Last gear of a walking toy's drive. It turns the crank through a slip clutch and cocks a bark lever once a turn. Lengths run along the crank axis from the toy's middle plane.

- Shaft: 3 mm square bar, 3.9 mm over its corners; the gear must turn on it.
- Crank: face at 13.5 mm with eight radial ribs, 0.6 high, 45° flanks, 0.6 wide on top, from radius 4.2 to 7. Its 6 mm hub reaches in to 11.6 mm.
- Clutch spring: 6 mm outside, presses on the gear at 7.5 mm with 5.6 to 6.6 N.
- Driving pinion: 8 teeth, module 0.6, 20°, shifted +0.5, tip radius 3.2, axis 11.95 mm away, from 6.3 to 12.9 mm.
- Lever pawl: from 7.5 to 9.7 mm. It must rise slowly from radius 3.4 to 7.5, then drop at once.
- 135 rpm, counter-clockwise seen from the crank; 23 mN m running, slipping at 47. Greased, indoors.
- 200,000 a year.

Wheel, cam and clutch face all sit on one axis, so I make them one PA6 moulding that opens along it. The cam lies in one mould half, the teeth and grooves in the other.

The wheel has 32 teeth for a 4:1 step and is 2.7 mm wide. At 47 mN m the tooth force is 47 / 9.6 = 4.9 N. The cam is 3.3 mm thick, which leaves 1.1 mm between pawl and wheel, and 0.5 mm while the gear rides over the 0.6 mm ribs. It climbs over 295°, with a 20° dwell at the top and 45° at the bottom, and ends in a radial step. Its 7.5 mm peak passes the pinion with 1.2 mm to spare.

The bore is 4 mm round, so the square bar turns inside it. A 6.1 mm recess runs on the crank's hub. The eight grooves are slightly larger than the ribs, so the ribs seat fully. A curved pocket thins the thickest side of the cam. Past its end the wall is still up to 3.9 mm, against 1.4 mm at the low side, so the cam's track may sink a little there.

The model, in FreeCAD:

```python
"""Output gear. It is free on the shaft, and drives through the left crank's ribs. When a leg is held, it rides over them against the clutch spring.
Its snail cam cocks the bark lever slowly, and lets it drop off the step."""

import math
import FreeCAD as App
import Part
from FreeCAD import Vector

DRAFT = 1
LEAD_IN = 0.3
PLAY = 0.2  # half of it is the recess's clearance on the crank's hub, in diameter
OUTPUT_MODULE, PRESSURE, SHIFT, BACKLASH = 0.6, 20, 0.5, 0.1
WHEEL_TEETH = 32
ADDENDUM, DEDENDUM = 1, 1.15  # modules
CAM_X, OUTPUT_X, CLUTCH_X = 7.5, 10.8, 13.5  # the output gear: its cam, its wheel, and its face against the left crank
CAM_R, CAM_LIFT, CAM_DWELLS = 3.4, 4.1, (20, 45)  # a snail with one step; it dwells so many degrees before and after it
CAM_CORE, POCKET_D = (4.2, 30, 65), 1.8  # the pocket in its thick side: radius, from and through so many degrees
SHAFT_RUN = 4
CRANK_X = 11.6
CRANK_HUB_D = 6
CLUTCH_TEETH, CLUTCH_RADII, CLUTCH_H, CLUTCH_TIP, CLUTCH_FLANK = 8, (4.2, 7), 0.6, 0.6, 45


def polar(radius, angle):
    return Vector(radius * math.cos(math.radians(angle)), radius * math.sin(math.radians(angle)), 0)


def line(start, end):
    return Part.LineSegment(start, end).toShape()


def arc(start, middle, end):
    return Part.Arc(start, middle, end).toShape()


def bore(at, way, d, depth):
    """A hole with a lead-in at its mouth."""
    mouth = Part.makeCone(d / 2 + LEAD_IN, d / 2, LEAD_IN, at, way)
    return mouth.fuse(Part.makeCylinder(d / 2, depth - LEAD_IN, at + way * LEAD_IN, way))


def involute(angle):
    return math.tan(angle) - angle


def half_tooth(teeth, shift, radius, module):
    """Half the angle that an involute tooth takes at that radius."""
    alpha, pitch = math.radians(PRESSURE), module * teeth / 2
    thick = module * (math.pi / 2 + 2 * shift * math.tan(alpha)) - BACKLASH / 2
    return math.degrees(thick / 2 / pitch + involute(alpha) - involute(math.acos(min(1, pitch * math.cos(alpha) / radius))))


def gear(teeth, module):
    shift = -SHIFT
    root, tip = (module * (teeth / 2 + shift + k) for k in (-DEDENDUM, ADDENDUM))
    foot = max(root, module * teeth / 2 * math.cos(math.radians(PRESSURE)))
    middle = (foot + tip) / 2

    def at(radius, side, n):
        return polar(radius, 360 * n / teeth + side * half_tooth(teeth, shift, radius, module))

    edges = []
    for k in range(teeth):
        edges += [
            line(at(root, -1, k), at(foot, -1, k)),
            arc(at(foot, -1, k), at(middle, -1, k), at(tip, -1, k)),
            line(at(tip, -1, k), at(tip, 1, k)),
            arc(at(tip, 1, k), at(middle, 1, k), at(foot, 1, k)),
            line(at(foot, 1, k), at(root, 1, k)),
            line(at(root, 1, k), at(root, -1, (k + 1) % teeth)),
        ]
    return Part.Face(Part.Wire(edges))


def slot(r, z):
    """The pocket's outline at height z, r to each side of its arc."""
    radius, start, sweep = CAM_CORE
    middle, end = start + sweep / 2, start + sweep
    wire = Part.Wire([
        arc(polar(radius + r, start), polar(radius + r, middle), polar(radius + r, end)),
        arc(polar(radius + r, end), polar(radius, end) + polar(r, end + 90), polar(radius - r, end)),
        arc(polar(radius - r, end), polar(radius - r, middle), polar(radius - r, start)),
        arc(polar(radius - r, start), polar(radius, start) + polar(r, start - 90), polar(radius + r, start)),
    ])
    return wire.translated(Vector(0, 0, z))


def clutch_tooth(room=0):
    """A radial rib on the crank's flange; with room, the groove for it in the output gear."""
    inner, outer = CLUTCH_RADII[0] - 2 * room, CLUTCH_RADII[1] + 2 * room
    tip, high = CLUTCH_TIP / 2 + room / 5, CLUTCH_H + room / 5
    root = tip + high * math.tan(math.radians(CLUTCH_FLANK))
    corners = [Vector(inner, y, CLUTCH_X - z) for y, z in ((-root, 0), (root, 0), (tip, high), (-tip, high))]
    return Part.Face(Part.makePolygon(corners + corners[:1])).extrude(Vector(outer - inner, 0, 0))


high, low = CAM_DWELLS
wheel = gear(WHEEL_TEETH, OUTPUT_MODULE).translated(Vector(0, 0, OUTPUT_X)).extrude(Vector(0, 0, CLUTCH_X - OUTPUT_X))

top = CAM_R + CAM_LIFT
peak = arc(polar(top, 0), polar(top, high / 2), polar(top, high))
snail = Part.BSplineCurve()
snail.interpolate([polar(CAM_R + CAM_LIFT * (1 - k / 16), high + (360 - high - low) * k / 16) for k in range(17)])
base = arc(polar(CAM_R, -low), polar(CAM_R, -low / 2), polar(CAM_R, 0))
step = line(polar(CAM_R, 0), polar(top, 0))
cam = Part.Face(Part.Wire([peak, snail.toShape(), base, step]))
cam = cam.translated(Vector(0, 0, CAM_X)).extrude(Vector(0, 0, OUTPUT_X - CAM_X))
output = wheel.fuse(cam).removeSplitter()

narrowing = (OUTPUT_X - CAM_X) * math.tan(math.radians(DRAFT))
pocket = Part.makeLoft([slot(POCKET_D / 2, CAM_X), slot(POCKET_D / 2 - narrowing, OUTPUT_X)], True, True)
output = output.cut(pocket)
output = output.cut(bore(Vector(0, 0, CAM_X), Vector(0, 0, 1), SHAFT_RUN, CLUTCH_X - CAM_X))
output = output.cut(bore(Vector(0, 0, CLUTCH_X), Vector(0, 0, -1), CRANK_HUB_D + PLAY / 2, CLUTCH_X - CRANK_X + 0.1))
for k in range(CLUTCH_TEETH):
    output = output.cut(clutch_tooth(0.1).rotated(Vector(0, 0, 0), Vector(0, 0, 1), 360 * k / CLUTCH_TEETH))

result = output
Part.show(result)
```
